This part sits on top of a 20 mm pneumatic lift and carries a small swinging arm. All positions are from the lift's axis.

Below it:
- the cylinder's rod, 20 mm across, with an M10 thread 17 mm deep in its end, on the axis
- four guide posts, 10 mm in diameter, with M5 threads in their tops, at x ±42, y ±37
- the lift's roof, 110 x 126 mm, which is only 1.5 mm below the part when the lift is down

On top stands a rotary actuator with a flat base, 92 mm along x and 50 mm along y. Its two M5 screws come down at x ±32, y 0 and reach 7 mm below the base.

The arm weighs about 2 kg and tips the part with up to 1.5 N m. The posts must be able to find their bushes before they are fixed. We need 150 a year for classroom use.

The actuator covers the centre, so the screw into the rod has to lie flush under it. A countersunk M10 head needs a cone 5.7 mm deep over its 11 mm hole. In 6.35 mm plate that would leave almost nothing beneath; 9.53 mm plate leaves 3.8 mm. The same thickness holds the 7 mm of M5 thread for the actuator.

The posts' holes are 5.5 mm for M5 screws. Each post can shift by a quarter of a millimetre to settle in its bush before it is tightened. The screw heads lie outside the actuator's base, so a key still reaches them.

The outline is 104 x 94 mm with 5 mm corners. It leaves 10 mm from each post's axis to the edge and stays within the roof. Nothing projects below, because of the 1.5 mm gap.

It is 6061-T6, cut by laser, then drilled, countersunk and tapped in a jig and anodised. The jig places all seven holes from one datum.

The part in CadQuery (millimetres):

```python
"""Lift plate."""

import cadquery as cq


def grid(xs, ys):
    return [(x, y) for x in xs for y in ys]


def both(size, middle=0):
    return (middle - size, middle + size)


THICK = 9.53
CLEAR = {3: 3.4, 4: 4.5, 5: 5.5, 6: 6.6, 8: 9, 10: 11}
SUNK_HEAD = 2.24
ROTARY_HOLES = 32
LIFT_PLATE = (104, 94)
LIFT_POSTS = grid(both(42), both(37))


def make_lift_plate():
    return (
        cq.Workplane("XY")
        .box(*LIFT_PLATE, THICK, centered=(True, True, False))
        .edges("|Z")
        .fillet(5)
        .faces(">Z")
        .workplane(origin=(0, 0, THICK))
        .pushPoints(LIFT_POSTS)
        .hole(CLEAR[5])
        .pushPoints(grid(both(ROTARY_HOLES), [0]))
        .hole(5)
        # Clearance hole, countersunk for ISO 10642.
        .pushPoints([(0, 0)])
        .cskHole(CLEAR[10], SUNK_HEAD * 10, 90)
    )


result = make_lift_plate()
```
